A mower's left track sprocket sits on a shaft that needs a bearing at its outer end. Design the support for that bearing, which stands on the track beam inside the track's loop.

Datum: the shaft's axis and the bearing's mounting face.
- The beam's flat top is 142 mm below the axis. It begins 7 mm behind the axis and runs forward. Its outer side is 11 mm inboard of the mounting face.
- Two M8 holes in the beam are 17 and 79 mm ahead of the axis, 48 mm inboard of the face.
- The bearing is a flanged unit with two M12 bolts, 99 mm apart, level with the axis.
- A 33 mm end plate and its bolt turn at the shaft's end and pass through the mounting face.
- A cover hangs 16 mm outboard of the face. The track's inner side wraps at 93 mm radius.
- Load: about 850 N at the bearing, in the plane of the track.
- Mud; 300 a year.

The load lies in the plane of the track, so an upright plate takes it edgewise. I laser cut the stay from 4.8 mm mild steel and fold one foot, which bolts to the beam.

The foot begins where the beam does, 7 mm behind the axis, and is 110 mm long, which takes in both M8 holes. At the axis 850 N makes 850 x 142 = 121 N m, or about 2 kN on bolts 62 mm apart; M8 carries that easily.

Above the foot the plate runs into a round head of 66 mm radius. That holds the M12 holes and stays well inside the track's 93 mm. A 42 mm hole clears the turning end plate. The plate lies outboard of the mounting face, and with 7.5 mm bolt heads it takes 12.3 of the 16 mm before the cover. A 44 mm window opens the plate between foot and bearing.

The model, in CadQuery:

```python
"""Left stay. A-shaped bracket that carries the sprocket's outer bearing.
Drawn in the mower's coordinates: x forward, y outboard, z up. The shaft's axis is at x = 133, z = 300; the bearing's mounting face is at y = 437.8."""

from math import acos, atan2, cos, degrees, dist, radians, sin
import cadquery as cq

SKIN = 1.52
SHEET = 1.9
WALL = 3.04
PLATE = 4.76
BEND_R = {SKIN: 2, SHEET: 2, WALL: 3.5, PLATE: 5.5}  # inside radius for each gauge
CLEAR = {3: 3.4, 4: 4.5, 5: 5.5, 6: 6.6, 8: 9, 10: 11, 12: 13.5}  # clearance holes
TRACK_Y = 390
SPROCKET_AT = (133, 300)
BEAM_TOP = 158
SPROCKET_HUB = (12, 24)
UCFL_BOLTS = 99
UCFL_RING_ZS = (1.7, 35.8)
STAY_Y = TRACK_Y + SPROCKET_HUB[0] + UCFL_RING_ZS[1]  # inner face of the bearing bracket
STAY_R, STAY_FOOT_XS, STAY_TOE_Y, STAY_HOLE, STAY_BOLTS = 66, (126, 236), 372, 42, [(150, 390), (212, 390)]
STAY_WINDOW, STAY_WINDOW_D = (163, 216), 44


def toward(at, length, angle):
    return at[0] + length * cos(radians(angle)), at[1] + length * sin(radians(angle))


def rise(a, b):
    return degrees(atan2(b[1] - a[1], b[0] - a[0]))


def side_view(y):
    """The plane at y in which a sketch's x and y are the mower's x and z."""
    return cq.Workplane("XZ", origin=(0, y, 0))


(x0, x1), knee = STAY_FOOT_XS, BEAM_TOP + 2 * PLATE + BEND_R[PLATE]
tangent = lambda p, way: toward(SPROCKET_AT, STAY_R, rise(SPROCKET_AT, p) + way * degrees(acos(STAY_R / dist(SPROCKET_AT, p))))

foot = (
    cq.Workplane("YZ", origin=(x0, 0, 0))
    .polyline([
        (STAY_TOE_Y, BEAM_TOP),
        (STAY_Y + PLATE, BEAM_TOP),
        (STAY_Y + PLATE, knee),
        (STAY_Y, knee),
        (STAY_Y, BEAM_TOP + PLATE),
        (STAY_TOE_Y, BEAM_TOP + PLATE),
    ])
    .close()
    .extrude(x1 - x0)
    .edges(cq.selectors.NearestToPointSelector(((x0 + x1) / 2, STAY_Y + PLATE, BEAM_TOP)))
    .fillet(BEND_R[PLATE] + PLATE)
    .edges(cq.selectors.NearestToPointSelector(((x0 + x1) / 2, STAY_Y, BEAM_TOP + PLATE)))
    .fillet(BEND_R[PLATE])
)

web = (
    side_view(STAY_Y + PLATE)
    .moveTo(x0, knee)
    .lineTo(x1, knee)
    .lineTo(*tangent((x1, knee), 1))
    .threePointArc((SPROCKET_AT[0], SPROCKET_AT[1] + STAY_R), tangent((x0, knee), -1))
    .close()
    .pushPoints([SPROCKET_AT])
    .circle(STAY_HOLE / 2)
    .pushPoints([(SPROCKET_AT[0] + s * UCFL_BOLTS / 2, SPROCKET_AT[1]) for s in (-1, 1)])
    .circle(CLEAR[12] / 2)
    .pushPoints([STAY_WINDOW])
    .circle(STAY_WINDOW_D / 2)
    .extrude(PLATE)
)

bolt_holes = (
    cq.Workplane("XY", origin=(0, 0, BEAM_TOP))
    .pushPoints(STAY_BOLTS)
    .circle(CLEAR[8] / 2)
    .extrude(PLATE)
)

result = foot.union(web).cut(bolt_holes)
```
